- Turning the knob of a code lock must push a slide a set distance, let it go, and pass it freely on the way back. This part does that. 50,000 a year.
- Datum: the knob's axis, x and y in the plane of the chamber's floor, with the knob at rest.
- It rides on a cam that turns clockwise. The cam has a hub 7.4 mm across, a pivot hole of 2.5 mm at (−4.7, −3.2), and a deck 2.4 mm above the floor. The hole runs 3.2 mm up from the deck's underside.
- Slide: its end face stands at y 3.6, between x −7.9 and −9.4, and must move 2.6 mm in +y. The push reaches 160 N.
- Spring: 1.8 mm across, along y 0, from x −3.1 to −6.7, pressing outward.
- The chamber's wall is at x −10.4. It meets the floor in a bend of 0.6 mm inside radius.
- Lightly greased, 50,000 openings.

The release point sets the tip. The slide's inner edge runs at x −7.9, and after 2.6 mm its end face is at y 6.2. A corner there is 10.0 mm from the knob's axis, so the tip sweeps exactly that radius. It stays 0.4 mm clear of the upright wall, but the bend at the wall's foot starts at x −9.8: near rest, when the plate lies on the floor, a square lower edge on the tip runs about 0.05 mm into it. So that edge has a 45 degree chamfer about the knob's axis, which starts at a radius of 9.7 mm, 0.1 mm short of the bend. It is 0.3 mm high where the tip reaches out furthest and fades away toward the pushing face, so the slide bears on at least 1.8 mm of the plate's thickness right up to its release.

While it pushes, the load tries to swing the pawl about its pivot. A heel on the other side bears on the cam's hub and stops that, so the small spring never carries the push. On the way back the slide meets a flank raked at 35 degrees and folds the pawl inward. The spring then swings it out again, pressing on a flat at x −6.7.

The plate is 2.2 mm thick, to run under the 2.4 mm deck, and carries a 2.4 mm pin. Metal injection moulding gives plate and pin as one piece. Case hardening protects the 0.5 mm tip radius from wear.

CAD program (CadQuery, mm):

```python
"""Pawl. About the knob's axis, with z = 0 on the pawl's underside, nominally 0.1 mm above the floor. Its heel bears on the cam's hub while the tip pushes the slide; on the way back it folds past the slide."""

from math import radians, tan
import cadquery as cq

CAM_HUB = 7.4
PAWL_PIVOT = (-4.7, -3.2)
PAWL_PIN = 2.4
PAWL_PIN_L = 3.2
PAWL_T = 2.2
PAWL_SEAT = -6.7
PAWL_TIP, PAWL_TIP_R, PAWL_RAKE = (-9.5, 0.8), 0.5, 35
PAWL_FOOT_R = 9.7  # the tip's reach at its underside; the bend of the chamber's wall starts at 9.8


def plate(corners, thickness):
    """A plate through corners (x, y, radius)."""
    body = cq.Workplane("XY").polyline([c[:2] for c in corners]).close().extrude(thickness)
    for cx, cy, radius in corners:
        if radius:
            corner = cq.selectors.NearestToPointSelector((cx, cy, thickness / 2))
            body = body.edges("|Z").edges(corner).fillet(radius)
    return body


x, front, back = PAWL_TIP[0] - PAWL_TIP_R / tan(radians(45 - PAWL_RAKE / 2)), PAWL_TIP[1] + PAWL_TIP_R, -4.9
body = plate([
    (x, front, PAWL_TIP_R), (x + (front - back) * tan(radians(PAWL_RAKE)), back, 1.5), (-1, back, 0.5), (-1, -3.4, 0.2),
    (-3.4, -2.4, 0.5), (-4.5, -1, 0.5), (PAWL_SEAT, -1, 0), (PAWL_SEAT, front, 0.3)], PAWL_T)
body = body.intersect(cq.Solid.makeCone(PAWL_FOOT_R, PAWL_FOOT_R + PAWL_T, PAWL_T))  # chamfers the tip's lower edge at 45 degrees
hub = cq.Workplane("XY").circle(CAM_HUB / 2).extrude(PAWL_T)
pin = cq.Workplane("XY", origin=(*PAWL_PIVOT, PAWL_T)).circle(PAWL_PIN / 2).extrude(PAWL_PIN_L)

result = body.cut(hub).union(pin)
```
